Suction presses a small racing robot to the floor. This rotor makes it. Heights count from the top of the robot's board.

- Air comes up through a 14 mm hole in the board, on the rotor's axis, and leaves all round. About 1.1 kPa is wanted at 35,000 rpm, clockwise seen from above.
- A motor above points its shaft down: 1.0 mm across, tip at 4.0 mm. The motor's collar ends at 8.2 mm.
- Cheeks beside the rotor stand 15.25 mm from the axis.
- The shaft must fix the rotor's height without a gauge.
- The motor's case reaches 60 °C; runs last up to 20 s.
- It must run smoothly enough for the motor's plain bushes.

Ten are needed each year.

At 29.5 mm across, the edge runs at 54 m/s and ρu² is 3.5 kPa, three times the pressure wanted. It leaves 0.5 mm to the cheeks.

ASA bears the motor's warmth. The rotor is printed solid on its flat top, so the five backward-curved blades grow upward without supports. That puts the layers across the blades' roots, where spin bends them. Blades taper from 2.0 mm at the root to 0.8 mm: at 188,000 m/s² the root sees 6.5 MPa at most. A plain 0.8 mm blade would see about 27 MPa, too much across printed layers.

The rotor is 7.0 mm high, with 0.6 mm free above and below. The bore is blind, 3.6 mm deep in a 5 mm hub, and the shaft bottoms in it, which sets the height. At 0.97 mm it is a press fit.

Top, rim and bore are cut in one chucking. The chamfer under the rim is where material is scraped off for balance.

The model, in CadQuery:

```python
"""Impeller. Flat top at z = 0; backward-curved blades hang under it, and it turns clockwise seen from above."""

import math
import cadquery as cq

LEAD_IN = 0.3
CLEARANCE = 2.2
BOARD_T = 1.2
DECK = CLEARANCE + BOARD_T
FAN_SHAFT_L = 5
IMPELLER_D, IMPELLER_TOP, IMPELLER_EDGE, IMPELLER_GAP = 29.5, 11, 1.0, 0.6
IMPELLER_T, BLADE_ROOT, BLADE_EDGE = 1.8, 2.0, 0.8  # for 35,000 rpm
BLADES, BLADE_LINE = 5, ((11.2, -30), (5.5, -72))  # radius and angle of a blade's middle and inner end
IMPELLER_HUB_D, IMPELLER_HUB_H, IMPELLER_BORE = 5, 5, 0.97
FAN_MOTOR_Z = 12.4
IMPELLER_BORE_DEPTH = IMPELLER_TOP - FAN_MOTOR_Z + FAN_SHAFT_L  # the shaft's tip bottoms in it, which sets the gap over the board


def polar(radius, angle):
    return radius * math.cos(math.radians(angle)), radius * math.sin(math.radians(angle))


height = IMPELLER_TOP - DECK - IMPELLER_GAP
impeller = (
    cq.Workplane("XY")
    .circle(IMPELLER_D / 2)
    .extrude(-IMPELLER_T)
    .edges("<Z")
    .chamfer(IMPELLER_T - IMPELLER_EDGE)
    .edges(">Z")
    .chamfer(LEAD_IN)
)

sections = []
for z, thickness in ((-IMPELLER_EDGE, BLADE_ROOT), (-height, BLADE_EDGE)):
    spine = (
        cq.Workplane("XY", origin=(0, 0, z))
        .moveTo((IMPELLER_D - thickness) / 2 - 0.1, 0)
        .threePointArc(*[polar(r, a) for r, a in BLADE_LINE])
    )
    sections.append(spine.offset2D(thickness / 2).val())
blade = cq.Workplane(obj=cq.Solid.makeLoft(sections))
for i in range(BLADES):
    impeller = impeller.union(blade.rotate((0, 0, 0), (0, 0, 1), i * 360 / BLADES))

hub = cq.Workplane("XY").circle(IMPELLER_HUB_D / 2).extrude(-IMPELLER_HUB_H)
result = (
    impeller.union(hub)
    .pushPoints([(0, 0)])
    .cskHole(IMPELLER_BORE, IMPELLER_BORE + 2 * LEAD_IN, 90, IMPELLER_BORE_DEPTH)
)
```
